Under a swinging arm we need something for its hub to turn on. The arm carries a 30 kg plasma source. The hub and the base below it are both anodised aluminium, 1 mm apart, and turn about an upright pin of 19.95 mm.

The full weight, 300 N, rests here while an operator swings the arm through 90 degrees. The tilting load goes into the pin and does not concern you. An 8 mm stop pin stands in the base, 36 mm from the axis, and runs in a groove in the hub.

It works dry in clean-room air, a few swings a week. Thirty a year will do.

Anodised aluminium must not rub on anodised aluminium, so a ring of another metal goes between. Bronze CuSn12 runs well dry at this slow, rare movement. It is turned from cast tube, which saves drilling out the middle.

The thickness is the 1 mm gap. The bore is 20.2 mm, so the ring slips over the pin and cannot wander far.

The outside is free up to the stop pin, whose near side is 32 mm from the axis. I stop at 50 mm diameter, which leaves 7 mm to it and keeps the ring clear of the groove. The face is then about 1640 mm², and 300 N press on it with only 0.18 MPa. With so little pressure the ring needs no grease groove, and nothing has to keep it from turning.

The model, in OpenSCAD:

```openscad
// Thrust washer.

$fn = 96;

PIVOT_D = 20;

outer = 50;
inner = PIVOT_D + 0.2;
length = 1;

eps = 0.01;

module ring(outer, inner, z0, z1) {
    translate([0, 0, z0])
        difference() {
            cylinder(d = outer, h = z1 - z0);
            translate([0, 0, -eps])
                cylinder(d = inner, h = z1 - z0 + 2 * eps);
        }
}

ring(outer, inner, 0, length);
```
